In a car door check, a roller with a 9 mm bore, 20.2 mm long over its ends, has to turn freely between two sheet-steel sides that stand 21 mm apart. A 5.8 mm pin through both sides is riveted over, which pulls them toward each other. The piece to design goes on the pin, inside the roller: it must carry the roller, and keep the riveting from pinching it. Loads are up to 430 N while rolling and 3.8 kN standing, with one greasing for life. The volume is 80,000 a year.

The riveting force needs a solid path from side to side that bypasses the roller. A tube 20.7 mm long gives it: 0.3 mm shorter than the gap, so it slips in, and 0.5 mm longer than the roller, so the roller stays free once the sides are drawn onto the tube's ends.

The outside is 8.9 mm, for 0.1 mm of play in the roller. A 6 mm bore passes the 5.8 mm pin and leaves a wall of 1.45 mm. Chamfers of 0.3 mm ease both pin and roller on.

The outside is a bearing with grease for life, so it is case-hardened 16MnCr5, ground after hardening. Blackening and oil guard it from rust. At 80,000 a year so plain a tube is cold-extruded and pierced, with little waste.

CAD program (OpenSCAD, mm):

```openscad
// Sleeve.

$fn = 96;

SHEET = 2.5;
FORK_WIDTH = 26;  // over the outer faces of the two sheet-steel sides
FORK_GAP = FORK_WIDTH - 2 * SHEET;
PIN_HOLE = 6;
ROLLER_BORE = 9;
SLEEVE_D = ROLLER_BORE - 0.1;
SLEEVE_LENGTH = FORK_GAP - 0.3;
SLEEVE_CHAMFER = 0.3;

module sleeve() {
    ri = PIN_HOLE / 2;
    ro = SLEEVE_D / 2;
    h = SLEEVE_LENGTH / 2;
    c = SLEEVE_CHAMFER;

    rotate_extrude()
        polygon([
            [ri + c, -h], [ro - c, -h],
            [ro, -h + c], [ro, h - c],
            [ro - c, h], [ri + c, h],
            [ri, h - c], [ri, -h + c]
        ]);
}

sleeve();
```
